- What it does: closes the lower end of a robot's turret drive and carries the slip ring that feeds the arm.
- Housing: 84 mm bore, 94 mm outside. Three M3 set screws come in radially, 120 degrees apart, 3.4 mm from the housing's end.
- Slip ring: hangs below, with a 44 mm flange, 2.5 mm thick, and three M3 screws on a 35 mm circle. Mass 32 g.
- A rubber sleeve of 13 mm turns on the axis, between slip ring and drive.
- The slip ring's leads turn back up into the housing, 30 mm from the axis. They pass a nylon bush for a 10 mm hole, 5 mm long.
- Inside the hull, out of the rain.
- A mechanic must be able to take it off from below.
- Number: 60 a year.

The plate is 5 mm thick for two reasons: it gives the slip ring's M3 screws 5 mm of thread, and it takes the whole length of the nylon bush.

The set screws press into a groove round the spigot, 3.2 mm wide and 0.5 mm deep. So the cap can't drop, and it can be turned to bring the lead hole to the right place before they are tightened. The spigot is 83.9 mm across and 10 mm long, hollowed to 78.5 mm to leave room for the drive. There is no seal, as the hull keeps the rain out.

The middle hole is 14 mm, half a millimetre clear of the rubber sleeve all round. The lead hole's edge lies 25 mm from the axis, 3 mm outside the slip ring's flange. It is turned from a slug of 6061-T6, then drilled.

CAD program (CadQuery, mm):

```python
"""Turret cap."""

import math
import cadquery as cq

EASY = 0.1  # play of a spigot over 60 across, taken off its diameter
LEAD = 0.5  # lead-in chamfer
CABLE_HOLE = 10


def polar(radius, angle):
    return radius * math.cos(math.radians(angle)), radius * math.sin(math.radians(angle))


def ring(pcd, count, start=0):
    return [polar(pcd / 2, start + k * 360 / count) for k in range(count)]


DRUM, ROOM = 94, 84
DRIVE_OUT = 120
CAP_SPIGOT = 10
CAP_SCREW_AT = 3.4
CAP_GROOVE = 0.5
SLIP_RING_SCREWS, TURRET_CAP_T, TURRET_LEAD, COUPLING = ring(35, 3), 5, polar(30, DRIVE_OUT), (13, 4, 11)  # a rubber sleeve: its diameter, its grip on the drive's cable tube, and its length


def cap(thick):
    """The set screws sit in the groove."""
    drum, spigot, hollow = DRUM / 2, (ROOM - EASY) / 2, (ROOM - 5.5) / 2
    groove, wide = spigot - CAP_GROOVE, 3.2
    return (
        cq.Workplane("XZ")
        .polyline([
            (0, -thick),
            (drum - 1, -thick),
            (drum, 1 - thick),
            (drum, 0),
            (spigot, 0),
            (spigot, CAP_SCREW_AT - wide / 2),
            (groove, CAP_SCREW_AT - wide / 2),
            (groove, CAP_SCREW_AT + wide / 2),
            (spigot, CAP_SCREW_AT + wide / 2),
            (spigot, CAP_SPIGOT - LEAD),
            (spigot - LEAD, CAP_SPIGOT),
            (hollow, CAP_SPIGOT),
            (hollow, 0),
            (0, 0),
        ])
        .close()
        .revolve(360, (0, 0), (0, 1))
    )


def make_turret_cap():
    return (
        cap(TURRET_CAP_T)
        .copyWorkplane(cq.Workplane("XY"))
        .pushPoints([(0, 0)])
        .hole(COUPLING[0] + 1, TURRET_CAP_T)
        .pushPoints([TURRET_LEAD])
        .hole(CABLE_HOLE, TURRET_CAP_T)
        .pushPoints(SLIP_RING_SCREWS)
        .hole(3, TURRET_CAP_T)
    )


result = make_turret_cap()
```
